Four fingers of a prosthetic hand swing on this shaft, and it drives the outer two. From the near side plate's inner face (zero, positive towards the index finger) it runs in a 5.5 mm bush from -3.3 to +2.7 mm and a 4 mm bush from 26.4 to 30 mm; between them it carries the middle finger (5.5 mm bore, 3 to 6 mm), the driving gear sector (4.76 mm hexagon hole, 6 to 11.5 mm) and a 4 mm sleeve up to 24.9 mm, and outside the plate the ring finger (6.8 mm bore, -12 to -9 mm), which goes on from the index end, and the little finger (4.5 mm bore, -28.5 to -25.5 mm), held by an M3 screw. The near bush must allow 0.3 mm of end play each way; at worst 13 N m passes to the outer fingers together, which a strap also ties to each other, in sweat, and 1,200 are needed a year.

The torque leaves no room for joints, so journals, hexagon and the spacer between the outer fingers are one turned piece. It is 420 stainless, hardened and tempered, with ground journals.

The near journal is 5.44 mm and sees 16 × 13,000 / (π × 5.44³) = 411 MPa of shear. The hexagon, 4.73 mm across flats, sees about 650 MPa, close to yield, so the worst wrench must be tested.

A second hexagon of 6 mm, starting at -3.6 mm, sets the 0.3 mm of end play behind the bush. Its corners are turned to 6.7 mm, so the ring finger passes over them to its knurled 6.83 mm seat and stops on the 7.5 mm spacer. The little finger is pressed on a knurled 4.53 mm seat from the other end.

An M3 thread, 7 mm deep, runs through that small seat. On its own it would yield near 9 N m, so it counts on the strap for part of the load. The far journal is 3.94 mm.

CAD program (CadQuery, mm):

```python
"""Finger shaft; z points to the index finger, and the near side plate's inner face, the brief's zero, lies at z = -6.5."""

import math

import cadquery as cq

PLATE = 3  # side plates, digits and link
BUSH_RUN = 0.06  # play of a journal in a pressed bush, whose bore closes by 0.02; taken off the shaft
PRESS = 0.03  # interference of a turned piece in a reamed hole
END_PLAY, SIDE_PLAY = 0.1, 0.3  # between turned faces; between cut plates
LEAD = 0.3  # lead-in chamfers
BREAK = 0.15  # the same on small pieces
M3 = 3
CENTRE_HOLE = 1.2
NEAR_IN, FAR_IN = -6.5, 20.5
FAR_OUT = FAR_IN + PLATE
MIDDLE_Y = -0.5
RING_Y = -15.5
LITTLE_Y = -32
SECTOR_T = 5.5
SHAFT_D, MAIN_JOURNAL, NECK_D, SPACER_D = 4, 5.5, 5.8, 7.5  # far and near journal; the neck beside the ring finger; between the outer fingers
DRIVE_AF = 4.76
DRIVE_PLAY = 0.03
DRIVE_D = 5.2
RING_KNURL, LITTLE_KNURL = 6.8, 4.5  # the fingers' bores; straight knurls of 0.6 pitch, whose crests rise 0.15 above the seats as drawn
SHAFT_COLLAR_AF, SHAFT_COLLAR_D, SHAFT_COLLAR_T = 6, 6.7, 2.2  # the hexagon between near plate and ring finger; that finger passes over its corners
SHAFT_TAP = 7  # for the screw on the little finger
FINGER_PLAY = 0.3
MAIN_BUSH_L = 3.3


def half_section(*points):
    """Half the section of a round piece, (radius, z)."""
    return cq.Workplane("XZ").polyline(points).close()


def lathe_section(outer, inner):
    """Joins the outer and inner line of a turned piece, which both start at the same end."""
    return half_section(*outer, *inner[::-1])


SHAFT_ENDS, SPACER = (LITTLE_Y - PLATE + 2 * END_PLAY, FAR_OUT - 2 * END_PLAY), (LITTLE_Y, RING_Y - PLATE)
SHAFT_COLLAR_Y = NEAR_IN - MAIN_BUSH_L - FINGER_PLAY
SHAFT_COLLAR, DRIVE = (SHAFT_COLLAR_Y - SHAFT_COLLAR_T, SHAFT_COLLAR_Y), (MIDDLE_Y - 2 * SIDE_PLAY, MIDDLE_Y + SECTOR_T - SIDE_PLAY)
FAR_JOURNAL_R, MAIN_JOURNAL_R = (SHAFT_D - BUSH_RUN) / 2, (MAIN_JOURNAL - BUSH_RUN) / 2
RING_SEAT_R, LITTLE_SEAT_R = (RING_KNURL + PRESS) / 2, (LITTLE_KNURL + PRESS) / 2
FINGER_SHAFT = [(FAR_JOURNAL_R - LEAD, SHAFT_ENDS[1]), (FAR_JOURNAL_R, SHAFT_ENDS[1] - LEAD), (FAR_JOURNAL_R, DRIVE[1]),
                (DRIVE_D / 2 - LEAD, DRIVE[1]), (DRIVE_D / 2, DRIVE[1] - LEAD), (DRIVE_D / 2, DRIVE[0]), (MAIN_JOURNAL_R, DRIVE[0] - LEAD), (MAIN_JOURNAL_R, SHAFT_COLLAR[1]),
                (SHAFT_COLLAR_D / 2, SHAFT_COLLAR[1]), (SHAFT_COLLAR_D / 2, SHAFT_COLLAR[0]), (NECK_D / 2, SHAFT_COLLAR[0]), (NECK_D / 2, RING_Y),
                (RING_SEAT_R - BREAK, RING_Y), (RING_SEAT_R, RING_Y - LEAD), (RING_SEAT_R, SPACER[1]), (SPACER_D / 2, SPACER[1]), (SPACER_D / 2, SPACER[0]),
                (LITTLE_SEAT_R, SPACER[0]), (LITTLE_SEAT_R, SHAFT_ENDS[0] + LEAD), (LITTLE_SEAT_R - BREAK, SHAFT_ENDS[0])]
SHAFT_HEXAGONS = [(DRIVE_AF - DRIVE_PLAY, *DRIVE), (SHAFT_COLLAR_AF, *SHAFT_COLLAR)]  # across flats, from, to

tail, tip = SHAFT_ENDS
bores = [(CENTRE_HOLE / 2, tip), (0, tip - CENTRE_HOLE / 2), (0, tail + SHAFT_TAP), (M3 / 2, tail + SHAFT_TAP), (M3 / 2, tail)]
shaft = lathe_section(FINGER_SHAFT, bores).revolve(360, (0, 0, 0), (0, 1, 0))
for flats, start, end in SHAFT_HEXAGONS:
    shaft = shaft.cut(
        cq.Workplane("XY", origin=(0, 0, start))
        .circle(SPACER_D)
        .polygon(6, flats / math.cos(math.pi / 6))
        .extrude(end - start)
    )

result = shaft
```
